- Closes the service opening in the cast elbow of a sealed robot arm. Fitters open it to reach cable ties and plugs.
- Datum: a point in the elbow's faced rim, with x and y in that plane.
- Opening corners: (61, 6), (14, 76), (-42, 70), (-88, 2), (-42, -60), (33, -60), rounded to R25.
- M5 threads in the rim, 11 mm deep, at (0, -72), (47, 47) and (-74, 47).
- A 3 mm rubber cord lies in a groove 2.4 mm deep, 2 to 7 mm outside the opening.
- The rim's outline is about 170 × 190 mm. The outside must carry on the elbow's curved flanks without a ledge.
- Splashes, flux and wipe-down; IP65. Knocks from fixtures.
- 150 a year.

The cover has to press a cord evenly between three screws up to 140 mm apart, and match a curved casting. A flat sheet would bow between the screws and leave a ledge. I make it a dome about 46 mm high, sand-cast in A356 and painted.

The shell is about 6 mm thick. Outside the opening the metal stays solid down to the rim, which gives the cord a stiff, flat face after machining. The hollow narrows upward, so the sand leaves the pattern cleanly.

Each screw sits in a scallop that widens towards the edge. This gives the key a straight way in and lets liquid run off. There is 8 mm of metal under each head, so an M5 × 16 screw reaches 8 mm into the elbow. The scallops would cut through the shell, so the hollow steps back to leave about 4.5 mm behind them.

The part in CadQuery (millimetres):

```python
"""Elbow cover."""

import math
import cadquery as cq

FOREARM_ASIDE = 50
ELBOW_BARREL = [(-180, 98), (-90, 87), (-20, 76), (40, 65), (100, 30)]
ELBOW_NECK = [(-60, 20), (0, 60), (55, 75), (160, 67), (220, 66)]
ELBOW_BULB = [(-110, 58), (-22, 79), (8, 80), (42, 70), (100, 30)]
BULB_BEHIND, BULB_STRETCH = 8, (1.25, 0.75)  # its centre behind axis 3; its width below and above the forearm
ELBOW_FACE, NECK_FACE = 144.5, 165
ELBOW_COVER = cq.Plane(origin=(0, -2, 0), xDir=(1, 0, 0), normal=(0, 4, -1))
ELBOW_COVER_HEIGHT = 46
M, GRIP = 5, 8
SCREWS = [(0, -72), (47, 47), (-74, 47)]
OPENING = [(61, 6), (14, 76), (-42, 70), (-88, 2), (-42, -60), (33, -60)]
COVER_WALL, OPENING_R = 6, 25
SCALLOP_FLARE, SCALLOP_WALL = 40, 4.5  # round each screw, running out toward the cover's rim
CLEARANCE = 5.5
COUNTERBORE = 9.5


def polar(radius, angle):
    return radius * math.cos(math.radians(angle)), radius * math.sin(math.radians(angle))


def ring_of(points):
    """A closed section of two splines through the points."""
    half, count = len(points) // 2, len(points)
    way = [((points[k + 1] - points[k - 1]) * 8 - points[k + 2] + points[k - 2]) * (1 / 12) for k in (0, half)]
    sides = [[points[(k + n) % count] for n in range(half + 1)] for k in (0, half)]
    lean = (points[half] - points[0]) * (1 / 10000)
    return cq.Wire.assembleEdges([
        cq.Edge.makeSpline(side, tangents=[ways[0] + lean * sign, ways[1] + lean * sign], parameters=list(range(half + 1)), scale=False)
        for side, ways, sign in zip(sides, (way, way[::-1]), (1, -1))
    ])


def blend(a, b, radius):
    """The lesser of two distances, with a fillet where they meet."""
    return min(a, b) - max(radius - abs(a - b), 0) ** 2 / (4 * radius)


def off_barrel(profile, station, radius):
    """How far a point lies outside a barrel of (station, radius) rows."""
    off = -1000
    for (s0, r0), (s1, r1) in zip(profile, profile[1:]):
        off = -blend(-off, ((station - s0) * (r1 - r0) - (radius - r0) * (s1 - s0)) / math.hypot(s1 - s0, r1 - r0), 6)
    return off


def off_dome(p, seat, height, radius):
    up = (p - seat.origin).dot(seat.zDir)
    aside = (p - seat.origin).Length ** 2 - up**2
    return (up - height + aside / (2 * radius)) / math.sqrt(1 + aside / radius**2)


def knee(off, pivot, first, last, wall):
    """A housing that turns a right angle, lofted through sections that fan out from the pivot, from the middle of its first mouth to that of its last."""
    pivot, sections = cq.Vector(*pivot), []
    a, b = (cq.Vector(0, p[1] - pivot.y, p[2] - pivot.z) for p in (first, last))
    for k in range(31):
        c, s = polar(1, 3 * k)
        out = a.normalized() * c + b.normalized() * s
        middle = pivot + out * (1 / ((c / a.Length) ** 3 + (s / b.Length) ** 3) ** (1 / 3))
        points = []
        for u, v in (polar(1, 10 * n) for n in range(36)):
            way, near, far = cq.Vector(v, 0, 0) - out * u, 0, 190
            while far - near > 0.002:
                reach = (near + far) / 2
                p = middle + way * reach
                if off(p) < -wall and (p - pivot).dot(out) > 0:
                    near = reach
                else:
                    far = reach
            points.append(middle + way * near)
        sections.append(ring_of(points))
    return cq.Solid.makeLoft(sections)


def elbow_body(wall=0):
    def off(p):
        barrel = off_barrel(ELBOW_BARREL, p.y, math.hypot(p.x, p.z))
        neck = off_barrel(ELBOW_NECK, p.z, math.hypot(p.x, p.y + FOREARM_ASIDE))
        bulb = off_barrel(ELBOW_BULB, p.y, math.hypot(p.x / BULB_STRETCH[p.x > 0], p.z + BULB_BEHIND))
        body = -blend(blend(barrel, bulb, 8), neck, min(max(44 + p.y / 5, 16), 28))
        return -blend(body, -off_dome(p, ELBOW_COVER, ELBOW_COVER_HEIGHT, 220), 26)

    y, z = -ELBOW_FACE - 6, NECK_FACE + 6
    return knee(off, (0, y, z), (0, -FOREARM_ASIDE, z), (0, y, 0), wall)


def on_seat(body):
    return cq.Workplane(obj=body.moved(ELBOW_COVER.location.inverse))


def opening(out, z):
    wire = cq.Wire.makePolygon([cq.Vector(x, y, 0) for x, y in OPENING], close=True)
    wire = wire.fillet2D(OPENING_R, wire.Vertices())
    return wire.offset2D(out)[0].moved(cq.Location(cq.Vector(0, 0, z)))


def scallops(wall=0):
    r = 1.4 * M + wall
    tools = []
    for x, y in SCREWS:
        flare = SCALLOP_FLARE / math.hypot(x, y)
        tools.append(
            cq.Workplane("XY", origin=(x, y, GRIP + 1.6 - wall))
            .circle(r)
            .workplane(offset=50 - 1.6)
            .center(x * flare, y * flare)
            .circle(r + SCALLOP_FLARE + 2)
            .loft(ruled=True)
        )
    return tools


def cover_hollow(inside):
    room = cq.Workplane(obj=cq.Solid.makeLoft([opening(1, -6), opening(-6, 64)], True))
    for scallop in scallops(SCALLOP_WALL):
        room = room.cut(scallop)
    return on_seat(inside).intersect(room)


def cover_outside(outside):
    """Built on its seat, z = 0, with a scallop for each screw."""
    dome = on_seat(outside).intersect(cq.Workplane("XY").box(300, 300, 90, centered=(True, True, False)))
    for scallop in scallops():
        dome = dome.cut(scallop)
    return dome


outside = elbow_body()
inside = elbow_body(COVER_WALL)

dome = cover_outside(outside).cut(cover_hollow(inside))

# Clearance holes under the seats of screw heads, and the bores over them.
result = (
    dome.copyWorkplane(cq.Workplane("XY", origin=(0, 0, GRIP + 2)))
    .pushPoints(SCREWS)
    .cboreHole(CLEARANCE, COUNTERBORE, 2, GRIP + 2)
)
```
